A trim strip runs round a robot's base, in two halves, to hide the joint between two covers 120 mm above the floor and to frame the sensors just above it. The covers have a radius of 268 mm there. Sensors and screws are held in the cover behind, 134 mm up, at angles from the middle of each half: 16 mm barrels with 22 mm bezels at ±22.5 and ±67.5 degrees, 12 mm barrels with 26 mm bezels at 0 and ±33, each with a 3 mm peg 9.5 mm higher, and M4 screws with 7.6 mm heads at ±41. Expect wiping and scuffs; 600 halves a year.

Since the sensors are located by the cover behind, this strip need not be accurate, and that makes it cheap. It is cut flat from 2 mm ABS, holes included, then bent hot over a drum to an outside radius of 270 mm.

Bending shifts the holes a little. I make those for barrels and pegs 2.5 mm larger than the holes they lie over: 19, 14.7 and 5.5 mm. The bezels still cover them; the 22 mm one overlaps its hole by 1.5 mm all round. The screw holes are 5.5 mm, under 7.6 mm heads.

It runs from 115 to 150 mm up, so it laps the lower cover by about 5 mm and hides the joint. Each half spans 179.8 degrees and is glued to the cover.

The part in CadQuery (millimetres):

```python
"""Sonar band."""

import cadquery as cq

BASE_R = 268
BAND_Z, BAND_H, BAND_T = 115, 35, 2
SONAR_Z = 134
SONAR_BEARINGS = [22.5 + 45 * k for k in range(8)]
CLIFF_BEARINGS = (327, 0, 33, 147, 180, 213)
SONAR_HOLE = 16.5
CLIFF_HOLE = 12.2
CLIFF_PEG_AT = 9.5
CLIFF_PEG_HOLE = 3
BAND_PLAY, BAND_SCREW_HOLE = 2.5, 5.5  # the band is bent after cutting, so its holes are this much larger, under the bezels
BAND_SCREW_BEARINGS = (319, 41, 139, 221)


def bore(d, bearing, z):
    """A plain round cutter through the band at that bearing."""
    return (
        cq.Workplane("XZ", origin=(0, 0, z))
        .workplane(offset=BASE_R - BAND_T)
        .circle(d / 2)
        .extrude(3 * BAND_T)
        .rotate((0, 0, 0), (0, 0, 1), bearing)
    )


band = (
    cq.Workplane("XZ")
    .moveTo(BASE_R, BAND_Z)
    .rect(BAND_T, BAND_H, centered=False)
    .revolve(179.8, (0, 0, 0), (0, 1, 0))
    .rotate((0, 0, 0), (0, 0, 1), -89.9 - 90)
)

for d, bearings, z in (
    (SONAR_HOLE + BAND_PLAY, SONAR_BEARINGS[:2] + SONAR_BEARINGS[-2:], SONAR_Z),
    (CLIFF_HOLE + BAND_PLAY, CLIFF_BEARINGS[:3], SONAR_Z),
    (CLIFF_PEG_HOLE + BAND_PLAY, CLIFF_BEARINGS[:3], SONAR_Z + CLIFF_PEG_AT),
    (BAND_SCREW_HOLE, BAND_SCREW_BEARINGS[:2], SONAR_Z),
):
    for bearing in bearings:
        band = band.cut(bore(d, bearing, z))

result = band
```
